At the upper left corner of a balance's glass cage, a cap closes the roof rail's front end and holds the front pane. Users pull it off by hand for cleaning and push it back on.

Distances are from the cage's centre plane, the rail's underside and its front end. The rail is 14 mm high, from 71.7 to 92 mm out. A cavity runs along it, 80.2 to 89.4 mm out and 8.5 to 11.7 mm up. The cavity's floor is 1.9 mm thick, with a 3.3 mm hole 85.5 mm out and 30 mm behind the end; a door slides beneath this floor.

The pane stands 0.2 to 3.2 mm ahead of the rail, its edges 87 mm out and 6 mm up. The roof door, 7 to 10 mm up and 78 mm out, ends 3.4 mm ahead. Shutting it pushes the pane forward with up to 3 N. Ethanol wipes; 4,000 a year.

A part that snaps needs a tough plastic, so I mould it in PC-ABS. The shell is a hollow corner, 6.2 mm deep, that boxes in the pane's corner and the roof door's end. Its front wall leaves the 3 mm pane 3.4 mm of room. Ribs stop the pane 0.75 mm above its top edge and 0.3 mm beside it.

A plug reaches 17 mm into the rail with 0.15 mm of play; a short one would let the cap tilt out of its catch. Behind the plug a tongue 1.2 mm thick runs on to 33 mm. Its bump drops 1.2 mm into the hole and stays above the door's groove. Over the tongue the cavity leaves 1.7 mm, enough for the bump to lift out.

With 13 mm from plug to bump, that bends the tongue by 1.5 x 1.2 x 1.2 / 13² = 1.3%. PC-ABS stands about 2.5% once and 1.5% time after time. At 2,300 MPa it takes 7.6 x 1.2² x 2,300 x 0.013 / (6 x 13) = 4.2 N to lift the bump, and over its 56 degree flank, with friction of 0.3, about 13 N to pull the cap off, still well above the door's 3 N. A tongue 1.6 mm thick behind a 20 mm plug would have only 10 mm to bend in. That would strain it by 1.5 x 1.6 x 1.2 / 10² = 2.9%, more than it stands even once, and the cap would take about 70 N to pull off, too much for fingers. Tilted through all its play, the cap keeps about 0.5 mm of the bump in the hole. Plug and tongue have sloped ends to find the cavity; the tongue's slope is the shallower, which leaves its tip 0.6 mm thick.

The model, in CadQuery:

```python
"""Left cap. Snaps into the rail and holds the corner of the front pane; with both caps pulled off, the pane lifts out and all doors come out forward.

x = 0 is the cage's centre plane, with the left at -X; the rail's underside lies at z = 340 and its front end at y = -65.8, with the front toward -Y."""

import cadquery as cq

short_draft = 3
mould_draft = 1
glass, play = 3, 0.3
pane_x, pane_y, pane_top = 87, -69, 346
door_x, door_y = pane_x - glass, pane_y + glass
headroom = 0.75
rail_z = 340
rail_top = 354
rail_in = 71.7
rail_top_in = 75.5
rail_out = 92
rail_void = (80.2, 89.4, 348.5, 351.7)  # takes the cap's plug
cap_y, plug_l, plug_play, plug_lead = -72, 17, 0.15, (3, 0.8)
cap_ridge, cap_ridge_at = (7, 1.2), (76.5, 342.5)
tongue, catch_l, catch_hole, catch_h = (7.6, 33, 1.2), 30, 3.3, 1.2  # the cap's snap: width, reach and thickness of its tongue


def outline(corners):
    """A sketch through corners (u, v, radius)."""
    points = [(u, v) for u, v, r in corners]
    sketch = cq.Sketch().polygon(points + points[:1])
    for u, v, r in corners:
        sketch = sketch.reset().vertices(cq.selectors.NearestToPointSelector((u, v, 0))).fillet(r)
    return sketch


def centred(size, at=(0, 0), r=0):
    sketch = cq.Sketch().push([at]).rect(*size).reset()
    return sketch.vertices().fillet(r) if r else sketch


def patch(u0, u1, v0, v1, r=0):
    return centred((abs(u1 - u0), abs(v1 - v0)), ((u0 + u1) / 2, (v0 + v1) / 2), r)


def along(sketch, y0, y1, taper=0):
    """Extrudes a front view (x, z) from y0 to y1."""
    return cq.Workplane("XZ", origin=(0, y0, 0)).placeSketch(sketch).extrude(y0 - y1, taper=taper)


rail_y = door_y + 0.2
catch_x, catch_y = door_x + glass / 2, rail_y + catch_l


def cap_pocket(side):
    """The room for the corners of the front pane and the top door."""
    return along(patch(side * (rail_in - 4), side * (rail_out - 1.3), rail_z - 3, rail_top - 1.1), rail_y, pane_y - 0.2, short_draft)


side = -1

x0, x1, z0, z1 = rail_void
shell = [(rail_in - 1, rail_z - 0.3, 1.5), (rail_out + 0.3, rail_z - 0.3, 1), (rail_out + 0.3, rail_top + 0.3, 1.5), (rail_top_in - 0.5, rail_top + 0.3, 2.5)]
plug = patch(side * (x0 + plug_play), side * (x1 - plug_play), z0 + plug_play, z1 - plug_play, 0.6)
width, reach, t = tongue

cap = (
    along(outline([(side * x, z, r) for x, z, r in shell]), rail_y, cap_y, 2)
    .union(along(centred(cap_ridge, (side * cap_ridge_at[0], cap_ridge_at[1]), 0.5), cap_y, cap_y - 0.4, 10))
    .cut(cap_pocket(side))
    .union(along(plug, rail_y + 3, pane_y - 1, -0.5))
    .union(along(plug, rail_y + 3, rail_y + plug_l, 0.5))
)

# The long plug keeps the cap from tilting out of its catch; the tongue's bump has a lead of 40 degrees and holds with a flank of 56
cap = cap.union(along(centred((width, t), (side * (x0 + x1) / 2, z0 + 0.3 + t / 2)), rail_y + plug_l, rail_y + reach, 0.6))
bump = cq.Solid.makeLoft(
    [
        cq.Wire.makeCircle((catch_hole + 0.8) / 2, cq.Vector(side * catch_x, catch_y + 0.15, z0 + 0.5), cq.Vector(0, 0, 1)),
        cq.Wire.makeCircle((catch_hole - 2.4) / 2, cq.Vector(side * catch_x, catch_y - 0.3, z0 - catch_h), cq.Vector(0, 0, 1)),
    ]
)
cap = cap.union(cq.Workplane(obj=bump))

# Lead-ins on the ends of plug and tongue; the tongue's is shallower, so that its tip doesn't run out to an edge
for y, z, drop in ((rail_y + plug_l, z1, plug_lead[1]), (rail_y + reach, z0 + 0.3 + t, t / 3)):
    lead = cq.Workplane("YZ").polyline([(y - plug_lead[0], z), (y, z), (y, z - drop)]).close().extrude(150, both=True)
    cap = cap.cut(lead)

# Ribs over and beside the pane
cap = cap.union(
    along(patch(side * (door_x - 0.8), side * (door_x + 0.8), pane_top + headroom, z0 + 1), pane_y - 1, rail_y, mould_draft)
).union(
    along(patch(side * (pane_x + play), side * (rail_out - 0.5), rail_z + 2, rail_z + 3.6), pane_y - 1, rail_y, mould_draft)
)

result = cap
```
